Under a survey drone's body we need a carrier for loggers of 70 × 110 mm, one on each side, held by straps up to 25 mm wide; together they weigh up to 2 kg. From the centre, x across and y along, it lies on two cross members 20 mm wide at y ±68, which reach to x ±160 and take M4 screws at (±119, ±68), and M4 bolts at (±45, ±68) clamp it between them and the belly. The body runs on past it fore and aft, and is 156 mm wide at 8.5 mm above the carrier. It works in rain and dust, and 20 a year are wanted.

A flat sheet clamped under the belly can serve both sides in one piece. I cut it by laser from 1.5 mm 5052-H32, which folds without cracking and stands the wet, then fold the rims and powder coat it.

The outline is 348 × 250 mm, which leaves room for a logger between the screw heads on each side. Rims 10 mm high stiffen the edges and keep gear from sliding off. The end rims stop at x ±79, because further in they would hit the belly. Twelve strap slots, 30 to 42 mm long, run through the bends, so that a strap can loop round the rim; those in the end rims take one lengthwise over each logger.

Under the belly nothing rests on the sheet except at the cross members. Three windows there save about 94 g and leave 20 mm bars exactly over the members.

CAD program (FreeCAD, mm):

```python
"""Tray."""

import math

import FreeCAD as App
import Part
from FreeCAD import Vector

SHEET = 1.5
HARDPOINT_X = 45
M4_CLEAR = 4.5
TRAY_W, TRAY_L, TRAY_RIM = 174, 125, 10  # half sizes; rim height
BEND_R, FLANGE_CORNER = 1.5, 2
END_RIM_X = 79  # the end rims stop short of the belly
SIDE_SLOTS, END_SLOTS, SLOT_IN, SLOT_UP = ((39, 42), (93, 30)), ((132, 40),), 6, 4  # middle and length; reach from the outside
TRAY_SCREW_X = 119
TRAY_WINDOWS, WINDOW_R = [(0, 128, 116), (95, 128, 34), (-95, 128, 34)], 10  # under the belly
BEARER_Y = 68


def block(xs, ys, zs):
    """A box between the given limits."""
    sizes = [b - a for a, b in (xs, ys, zs)]
    return Part.makeBox(*sizes, Vector(xs[0], ys[0], zs[0]))


def four(x, y):
    return [(x, y), (-x, y), (-x, -y), (x, -y)]


def flange(length, height):
    """A bend and its upright leg: it leaves the sheet's edge at the origin toward +x."""
    outside = BEND_R + SHEET

    def point(x, z):
        return Vector(x, -length / 2, z)

    def bend(radius):
        middle = radius * math.sqrt(0.5)
        return Part.Arc(point(0, outside - radius), point(middle, outside - middle), point(radius, outside)).toShape()

    leg = [point(outside, outside), point(outside, height), point(BEND_R, height), point(BEND_R, outside)]
    sides = [Part.LineSegment(a, b).toShape() for a, b in zip(leg, leg[1:])]
    end = Part.LineSegment(point(0, SHEET), point(0, 0)).toShape()
    profile = Part.Wire([bend(outside), *sides, bend(BEND_R), end])
    part = Part.Face(profile).extrude(Vector(0, length, 0))
    corners = [e for e in part.Edges
               if abs(e.CenterOfMass.z - height) < 0.01 and abs(abs(e.CenterOfMass.y) - length / 2) < 0.01]
    return part.makeFillet(FLANGE_CORNER, corners)


TRAY_FLAT = (TRAY_W - BEND_R - SHEET, TRAY_L - BEND_R - SHEET)
TRAY_RIMS = [  # direction, distance of the bend, the rims' spans along it, slots
    *[(turn, TRAY_FLAT[1], [(-TRAY_FLAT[0], -END_RIM_X), (END_RIM_X, TRAY_FLAT[0])], END_SLOTS) for turn in (90, 270)],
    *[(turn, TRAY_FLAT[0], [(-TRAY_FLAT[1], TRAY_FLAT[1])], SIDE_SLOTS) for turn in (0, 180)]]


def tray_floor():
    floor = block((-TRAY_FLAT[0], TRAY_FLAT[0]), (-TRAY_FLAT[1], TRAY_FLAT[1]), (0, SHEET))
    openings = [Part.makeCylinder(M4_CLEAR / 2, SHEET + 2, Vector(x, y, -1))
                for x, y in four(TRAY_SCREW_X, BEARER_Y) + four(HARDPOINT_X, BEARER_Y)]
    for y, w, l in TRAY_WINDOWS:
        window = block((-w / 2, w / 2), (y - l / 2, y + l / 2), (-1, SHEET + 1))
        upright = [e for e in window.Edges if abs(e.tangentAt(e.FirstParameter).z) > 0.99]
        openings.append(window.makeFillet(WINDOW_R, upright))
    return floor.cut(openings)


# The rims are folded, so their corners stay open
rims, cuts = [], []
for turn, reach, spans, slots in TRAY_RIMS:
    for start, end in spans:
        rim = flange(end - start, TRAY_RIM).translated(Vector(reach, (start + end) / 2, 0))
        rims.append(rim.rotated(Vector(0, 0, 0), Vector(0, 0, 1), turn))
    for middle, length in slots:  # strap slots run through the bend
        for y in (middle, -middle):
            slot = block((reach + BEND_R + SHEET - SLOT_IN, reach + SLOT_IN), (y - length / 2, y + length / 2), (-1, SLOT_UP))
            cuts.append(slot.rotated(Vector(0, 0, 0), Vector(0, 0, 1), turn))

result = tray_floor().multiFuse(rims).removeSplitter().cut(cuts)
Part.show(result)
```
